This is the mast and lower half of the head for a drone's satellite receiver and compass. Heights are from the axis of the arm it stands on. Angles run anticlockwise, seen from above, from the arm's outward direction.

1. Foot: an aluminium cup, 26.5 mm bore, floor at 35, rim at 43, with a 7 mm cable hole in its middle. 8 mm to the side, at 90 degrees, a 3 mm hole leads down through the arm's skin, to fix the heading.
2. Receiver: a round board 58 mm across, with parts 2.5 mm deep under its middle. It lies at height 105, away from the arm's currents. Two 2.2 mm holes at radius 26.5, at 0 and 210 degrees, set its heading.
3. Cap: 80 mm outside, 77 mm inside, seated at 105. Two 2.2 mm tapping screws enter at height 108 from opposite sides, at 90 and 270 degrees.
4. One 2 mm cable runs down inside.
5. Rotor tips pass 111 mm from the mast's axis. Rain. 150 a year.

The compass rules out a steel mast, and the shape is a hollow post with a dish on top, pegs inside and a spout below. Moulding that would take cores and slides. Printed in PA12 powder it is one piece, without tooling.

The post is 26 mm across with a 1.5 mm wall, and stands 8 mm deep in the cup with 0.25 mm round it for glue. Under it a spout of 6.6 mm leads the cable through the 7 mm hole and shields it from the metal edges. A 2.8 mm peg beside the spout fixes the mast's heading.

The dish is 80 mm across, which leaves about 71 mm to the rotor tips. The board lies on a raised ring at 105, 3.5 mm above the floor, so its parts hang free. Two 2 mm pegs at 0 and 210 degrees let it in one way only. A lip rises 6 mm inside the cap and keeps rain from the seam, with thicker blocks for the two screws.

CAD program (OpenSCAD, mm):

```openscad
// Antenna housing.

$fn = 96;

LEAD_IN = 0.5;
COLLAR_FLOOR = 35;
POST_D = 26;
POST_WALL = 1.5;
HEAD_D = 80;
HEAD_BOTTOM = 100;
HEAD_SEAM = 105;
HEAD_EDGE = 6;
HEAD_WALL = 1.5;
HEAD_LIP_H = 6;
HEAD_LIP_T = 2;
HEAD_PLAY = 0.4;
HEAD_SCREW_H = 108;
GNSS_SEAT = 105;
GNSS_PEGS = [0, 210];  // the compass fits one way only, its arrow to the nose
GNSS_PEG_R = 26.5;
GNSS_PEG_D = 2;
MAST_PEG_Y = 8;
MAST_PEG_D = 2.8;
SPOUT_D = 6.6;
SPOUT_BORE = 4.4;
SPOUT_END = 28;
HEAD_BOSS_W = 7;
HEAD_BOSS_R = 30.5;
eps = 0.01;

post = POST_D / 2;
lip = HEAD_D / 2 - HEAD_WALL - HEAD_PLAY;
seat = GNSS_PEG_R + GNSS_PEG_D / 2 + 0.5;
floor_z = HEAD_BOTTOM + HEAD_WALL;
top = HEAD_SEAM + HEAD_LIP_H;
edge = HEAD_EDGE - 2;

function arc(centre, r, from, to, steps = 24) =
    [for (i = [0:steps]) let (a = from + (to - from) * i / steps) centre + r * [cos(a), sin(a)]];

module section() {
    polygon(concat(
        [[SPOUT_BORE / 2, SPOUT_END], [SPOUT_D / 2, SPOUT_END], [SPOUT_D / 2, COLLAR_FLOOR],
         [post - LEAD_IN, COLLAR_FLOOR], [post, COLLAR_FLOOR + LEAD_IN]],
        arc([post + edge, HEAD_BOTTOM - edge], edge, 180, 90),
        arc([HEAD_D / 2 - edge, HEAD_BOTTOM + edge], edge, 270, 360),
        [[HEAD_D / 2, HEAD_SEAM], [lip, HEAD_SEAM], [lip, top], [lip - HEAD_LIP_T, top],
         [lip - HEAD_LIP_T, floor_z], [seat, floor_z], [seat, GNSS_SEAT],
         [2 * GNSS_PEG_R - seat, GNSS_SEAT], [2 * GNSS_PEG_R - seat, floor_z],
         [post - POST_WALL, floor_z], [post - POST_WALL, COLLAR_FLOOR + POST_WALL],
         [SPOUT_BORE / 2, COLLAR_FLOOR + POST_WALL]]
    ));
}

difference() {
    union() {
        rotate_extrude($fn = 192) section();

        translate([0, MAST_PEG_Y, SPOUT_END])
            cylinder(d = MAST_PEG_D, h = COLLAR_FLOOR - SPOUT_END + eps);

        for (a = GNSS_PEGS)
            rotate([0, 0, a])
                translate([GNSS_PEG_R, 0, GNSS_SEAT - eps])
                    cylinder(d = GNSS_PEG_D, h = 2 * GNSS_PEG_D - 1 + eps);

        for (a = [90, 270])
            rotate([0, 0, a])
                translate([HEAD_BOSS_R, -HEAD_BOSS_W / 2, floor_z - eps])
                    cube([lip - HEAD_LIP_T / 2 - HEAD_BOSS_R, HEAD_BOSS_W, top - floor_z + eps]);
    }

    // pilots for two 2.2 screws
    translate([0, 0, HEAD_SCREW_H])
        rotate([90, 0, 0])
            cylinder(r = 0.85, h = HEAD_D, center = true);
}
```
